A plastic cover slips down over a robot head from above and is open at the back; this part closes that opening, stays behind when the cover is lifted off, and is needed 300 times a year. Take the top of the tray behind the head, the head's middle and the cover's rear edge as datum: the opening is 95 mm wide and ends 91 mm up, and the tray has two M4 nuts 18 mm apart, 11.5 mm in front of the edge. Cables up to 6 mm thick come in at the back, 25 to 41 mm from the middle and up to 13 mm above the tray, on the left of one head and the right of the other, and the only load is the part's own weight at 10 m/s².

It is a flat closure with one foot, so I cut it from 2 mm DC01 sheet and bend it once.

The plate is 94.3 wide, which leaves 0.4 to the cover on each side, and ends about 0.5 under its roof. The cover can slide past without scraping, yet the gap stays too narrow to notice. Rounded top corners clear the cover's inner edges.

Below 18 mm the plate narrows to a foot 34 wide. Cables pass beside it with 5 mm above them, and since both sides are open, one part fits either head. The foot bends forward onto the tray and takes two M4 screws.

The part weighs about 0.12 kg, so 10 m/s² gives roughly 1.2 N, which a single 34 mm bend carries. It is tumbled and powder coated.

The model, in OpenSCAD:

```openscad
// Hood plate, drawn in the head's own frame: x = 0 is the head's middle, y runs to the rear and z up.
//
// The tray's top lies at z = 133, and the cover's rear edge at y = 84.

$fn = 96;
eps = 0.01;

CLEAR_4 = 4.5;

SHEET = 2;
BEND_R = 2;
GANTRY_Z = 585;
BEAM_H = 112;
BEAM_Z = GANTRY_Z - BEAM_H / 2;
TOP_Z = GANTRY_Z + SHEET;
CHAIN_R = 37.5;
PLATE_T = 8;
COVER_W = 98;
COVER_WALL = 2.8;
COVER_Z = [-109, 227];
COVER_BACK = 84;
COVER_DRAFT = 1;
TAPER = tan(COVER_DRAFT);
TRAY_Z = TOP_Z + 2 * CHAIN_R - BEAM_Z;

// the plate that closes the cover at the back
HOOD_Y = COVER_BACK - 1;
HOOD_FOOT_W = 34;
HOOD_FOOT_Y = 66;
HOOD_LOW = 151;
HOOD_HOLES = [for (x = [-9, 9]) [x, 72.5, TRAY_Z]];

bend = SHEET + BEND_R;
half = COVER_W / 2 + (HOOD_Y - SHEET - PLATE_T / 2) * TAPER - COVER_WALL - 0.4;
top = COVER_Z[1] - COVER_WALL - 0.5;
low_r = 3;
top_r = 4;

function arc(r, from, to, steps = 24) =
    [for (i = [0:steps])
        let (a = from + (to - from) * i / steps)
        [HOOD_Y - bend + r * cos(a), TRAY_Z + bend + r * sin(a)]];

// Drawn in x, z
module plate_outline() {
    offset(r = -low_r) offset(delta = low_r) {
        hull()
            for (side = [-1, 1]) {
                translate([side * (half - low_r), HOOD_LOW + low_r]) circle(low_r);
                translate([side * (half - top_r), top - top_r]) circle(top_r);
            }
        translate([-HOOD_FOOT_W / 2, TRAY_Z + bend])
            square([HOOD_FOOT_W, HOOD_LOW - TRAY_Z - bend + 1]);
    }
}

// The bend and its leg, drawn in y, z
module foot_profile() {
    polygon(concat(
        [[HOOD_FOOT_Y, TRAY_Z]],
        arc(bend, -90, 0),
        [[HOOD_Y, TRAY_Z + bend + eps], [HOOD_Y - SHEET, TRAY_Z + bend + eps]],
        arc(BEND_R, 0, -90),
        [[HOOD_FOOT_Y, TRAY_Z + SHEET]]
    ));
}

module hood_plate() {
    difference() {
        union() {
            // The cables come in from the drag chain beside its foot
            translate([0, HOOD_Y, 0])
                rotate([90, 0, 0])
                    linear_extrude(height = SHEET)
                        plate_outline();
            rotate([90, 0, 90])
                linear_extrude(height = HOOD_FOOT_W, center = true)
                    foot_profile();
        }
        for (place = HOOD_HOLES)
            translate(place - [0, 0, eps])
                cylinder(d = CLEAR_4, h = SHEET + 2 * eps);
    }
}

hood_plate();
```
